This part carries one motor of a small quadcopter, at any of the four corners, which mirror each other; one spare must fit them all. Measured from the frame's centre, the motor axis lies 77 mm along and 92 mm across, and two M3 screws hold the root at (26.5, 18.5) and (35.5, 10). The root lies flat between a base plate and a clamp, whose edges end about 82 mm from the motor axis, and it meets its twin on the frame's centre line; an 8 mm wire hole at (30.5, 0) stays open. Motors have M2 screws on a 12 mm circle or M3 on 16 to 19 mm, a shaft clip below, and pull up with 15 N. We need 1,200 a year, at low cost, for outdoor use.

Because the arm must fit mirrored corners, it is a flat plate that can be turned over: both faces have the 0.4 mm edge chamfer and the root holes have lead-ins on both sides. It is routed from 5 mm phenolic laminate with the fibres along the beam. Carbon sheet would be stiffer but dearer.

The beam is 12 mm wide at the clamp and 10.6 mm at the pad, since the bending moment falls toward the motor. At the clamp's edge the stress is 15 × 82 / (12 × 5² / 6) = 25 MPa, against roughly 100 MPa. The tip bends by about 2.8 mm, which is accepted for the price.

Four radial slots at 45° take both screw sizes, and a 7.5 mm bore clears the shaft clip. The pad narrows between the slots, and a window lightens the tip. The 3.1 mm root holes fit the screws closely, and the root's inner end stops at 35 mm, clear of the wire hole.

The model, in CadQuery:

```python
"""Arm. Its origin is the motor axis at the lower face, not the frame's centre; +x points to the tip, away from the root."""

import math

import cadquery as cq

ARM_T = 5.0
EDGE = 0.4  # chamfer round both faces, since the arm is fitted either way up
TIP = 0.6
M2_HOLE, M3_HOLE = 2.2, 3.2
ROOT_HOLE = 3.1  # a close fit on the arm screws, in every layer
LEAD_IN = 0.3  # chamfer at the mouth of a bore
MOTOR = (77.0, 92.0)  # 154 x 184: 240 over the diagonal
ARM_ANGLE = 60.0
ROOT_OUTER, ROOT_INNER = (26.5, 18.5), (35.5, 10.0)  # the two screws of each arm
PAD_HALF = [(-14, 5.3, 6), (-7.5, 11, 2.5), (-4.5, 10.3, 3), (-1.3, 8.3, 2), (1.8, 8.3, 2), (5, 10.3, 3), (8.7, 11, 2.5),
            (11.5, 9, 3), (20, 6.6, 22), (27, 0, 1)]
ROOT_BACK = 40.7
ARM_ROOT = [(31.5, 25.5, 2), (20.2, 20.1, 2), (23, 15, 6), (30.3, 6, 2), (35, 3.5, 2), (35, 0, TIP), (39.3, 0, TIP), (39.3, 5, 2),
            (ROOT_BACK, 8.5, 2), (ROOT_BACK, 17.3, 3)]
MOTOR_BORE = 7.5
MOTOR_M2_PCD, MOTOR_M3_PCD = 12.0, (16.0, 19.0)  # 2004 motors; 2207 and 2306 motors
TIP_WINDOW_HALF = [(9.6, 0, 1), (12.5, 3.4, 1), (19, 1.8, 1), (20, 0, 1)]


def whole(half):
    """The corners of an outline that is symmetric about the x axis."""
    return half + [(x, -y, r) for x, y, r in reversed(half) if y]


def outline(corners):
    """A closed wire through the corners (x, y, radius)."""
    points = [cq.Vector(x, y) for x, y, _ in corners]
    arcs = []
    for i, (_, _, radius) in enumerate(corners):
        corner = points[i]
        back = (points[i - 1] - corner).normalized()
        ahead = (points[(i + 1) % len(points)] - corner).normalized()
        reach = radius / math.tan(back.getAngle(ahead) / 2)
        arcs.append((corner + back * reach, corner + ahead * reach))

    wire = cq.Workplane("XY").moveTo(arcs[-1][1].x, arcs[-1][1].y)
    for start, end in arcs:
        wire = wire.lineTo(start.x, start.y).tangentArcPoint(end, relative=False)
    return wire.close()


def on_arm(x, y):
    """A point of the frame's plan, as the rear right arm has it."""
    x, y = x - MOTOR[0], y - MOTOR[1]
    angle = math.radians(-ARM_ANGLE)
    return x * math.cos(angle) - y * math.sin(angle), x * math.sin(angle) + y * math.cos(angle)


ARM_OUTLINE = [*[(*on_arm(x, y), r) for x, y, r in reversed(ARM_ROOT)], *whole(PAD_HALF)]

arm = outline(ARM_OUTLINE).extrude(ARM_T).faces("|Z").edges().chamfer(EDGE)

# The bore for the shaft's clip and four slots: M2 on a 12 circle, M3 on 16 to 19.
near, far = MOTOR_M3_PCD
arm = (
    arm.moveTo(0, 0)
    .circle(MOTOR_BORE / 2)
    .cutBlind(ARM_T)
    .polarArray((near + far) / 4, 45, 360, 4)
    .slot2D((far - near) / 2 + M3_HOLE, M3_HOLE)
    .cutBlind(ARM_T)
    .polarArray((MOTOR_M2_PCD + near) / 4, 45, 360, 4)
    .slot2D((near - MOTOR_M2_PCD) / 2 + M2_HOLE, M2_HOLE)
    .cutBlind(ARM_T)
)

arm = arm.cut(outline(whole(TIP_WINDOW_HALF)).extrude(ARM_T))

arm = (
    arm.pushPoints([on_arm(*ROOT_OUTER), on_arm(*ROOT_INNER)])
    .circle(ROOT_HOLE / 2)
    .cutBlind(ARM_T)
    .edges("%CIRCLE")
    .filter(lambda e: abs(e.radius() - ROOT_HOLE / 2) < 1e-4)
    .chamfer(LEAD_IN)
)

result = arm
```
